A robot's drive wheel needs a shaft that takes torque from a coupling and runs in two 6201 bearings of 12 mm bore. With the inner bearing's inner face as zero and outward as positive, the motor's shaft ends at −14, the coupling's 8 mm bore reaches from −12 to −3.5 with an M4 set screw at −8, the bearings sit at 0 to 10 and 20 to 30, loose spacers fill 10 to 20 and 30 to 40, and the wheel hub's 12 mm bore, with a keyway for a 4 × 4 × 10 key, runs from 40 to 57. An M5 screw and washer must clamp the hub, spacers and bearing rings together from the outer end; peak torque is 4 N m, wheel load up to 220 N at +28, speed 100 rpm.

C45 steel suits a small keyed shaft. It is turned against the tailstock, the flat and keyway are milled, and it is blackened.

The shaft is 70 mm long and starts 0.5 mm clear of the motor's. A 16 mm collar, 3 mm thick, stops the inner bearing. From there the whole stack is clamped outward, and the shaft ends 0.5 mm inside the hub so that the washer presses on the hub. The bearing seats are a light press fit, and the wheel's seat is slightly smaller so that the hub slides on.

The 8 mm end is the thinnest place. At 4 N m its full round sees 16 × 4,000/(π × 8³) = 40 MPa, and somewhat more at the flat for the set screw. The keyway is 2.5 mm deep and the M5 thread 14 mm long. They overlap along the shaft and leave 1 mm of steel between them, so the keyway should not be made deeper, nor the thread larger than M5.

The part in build123d (millimetres):

```python
"""Axle. z runs outward from its inner end, which lies at -13.5 from the inner bearing's inner face. AXLE_END and the constants ending in _X are measured from the robot's middle."""

from build123d import *

BEARING = (12, 32, 10)  # 6201
HOUSING_X = 133
HOUSING_SPIGOT = 4
BEARING_X = (HOUSING_X + HOUSING_SPIGOT, HOUSING_X + HOUSING_SPIGOT + 2 * BEARING[2])
COUPLING_X = 108
COUPLING = (25, 25.5)
AXLE_X, AXLE_END, KEY_X, KEY = 123.5, 193.5, 185, (4, 10)
PITCH = {3: 0.5, 4: 0.7, 5: 0.8, 6: 1, 8: 1.25}
TAP_DRILL = {3: 2.5, 4: 3.3, 5: 4.2, 6: 5, 8: 6.8}


def outline(points):
    """A face through corners (x, y) or (x, y, radius)."""
    face = Face(Wire.make_polygon([p[:2] for p in points]))
    for x, y, *radius in points:
        if radius:
            face = face.fillet_2d(radius[0], [face.vertices().sort_by_distance((x, y, 0))[0]])
    return face if face.normal_at().Z > 0 else -face


def half_section(points):
    """The section of a turned piece, through (radius, z)."""
    return outline(points).moved(Plane.XZ.location)


def drill_depth(d, depth):
    return depth + 3 * PITCH[d]


def blind(d, depth, thread=None):
    """What a drill, and a tap after it, take out below z = 0."""
    top = [(thread[0] / 2, 0), (thread[0] / 2, -thread[1]), (d / 2, -thread[1])] if thread else [(d / 2, 0)]
    return Solid.revolve(half_section([(0, 0), *top, (d / 2, -depth), (0, -depth - 0.3 * d)]), 360, Axis.Z)


def tapped(d, depth):
    return blind(TAP_DRILL[d], drill_depth(d, depth), (d, depth))


AXLE_SEAT = BEARING[0] / 2 + 0.005
AXLE_LONG, AXLE_COLLAR, AXLE_THREAD, FLAT_R, KEY_DEEP = AXLE_END - AXLE_X, BEARING_X[0] - AXLE_X, 14, 3, 2.5
AXLE_SEAT_END, AXLE_FLAT = BEARING_X[1] + BEARING[2] - AXLE_X, COUPLING_X + COUPLING[1] - AXLE_X - 1
AXLE_NOSE = [(5.4, AXLE_LONG), (5.985, AXLE_LONG - 0.6), (5.985, AXLE_SEAT_END + 1), (AXLE_SEAT, AXLE_SEAT_END), (AXLE_SEAT, AXLE_COLLAR), (8, AXLE_COLLAR)]
AXLE_TAIL = [(3.5, 0), (3.99, 0.5), (3.99, AXLE_COLLAR - 3), (8, AXLE_COLLAR - 3)]

with BuildPart() as axle:
    revolve(half_section([(0, 0), (0, AXLE_LONG)] + AXLE_NOSE + AXLE_TAIL[::-1]), Axis.Z)
    with Locations((0, 0, AXLE_LONG)):
        add(tapped(5, AXLE_THREAD), mode=Mode.SUBTRACT)
    with Locations((FLAT_R, 0, 0)):
        Box(5, 10, AXLE_FLAT, align=(Align.MIN, Align.CENTER, Align.MIN), mode=Mode.SUBTRACT)
    with BuildSketch(Plane.YZ.offset(BEARING[0] / 2 - KEY_DEEP)), Locations((0, KEY_X - AXLE_X)):
        SlotOverall(KEY[1], KEY[0], rotation=90)  # DIN 6885 keyway
    extrude(amount=5, mode=Mode.SUBTRACT)

result = axle.part
```
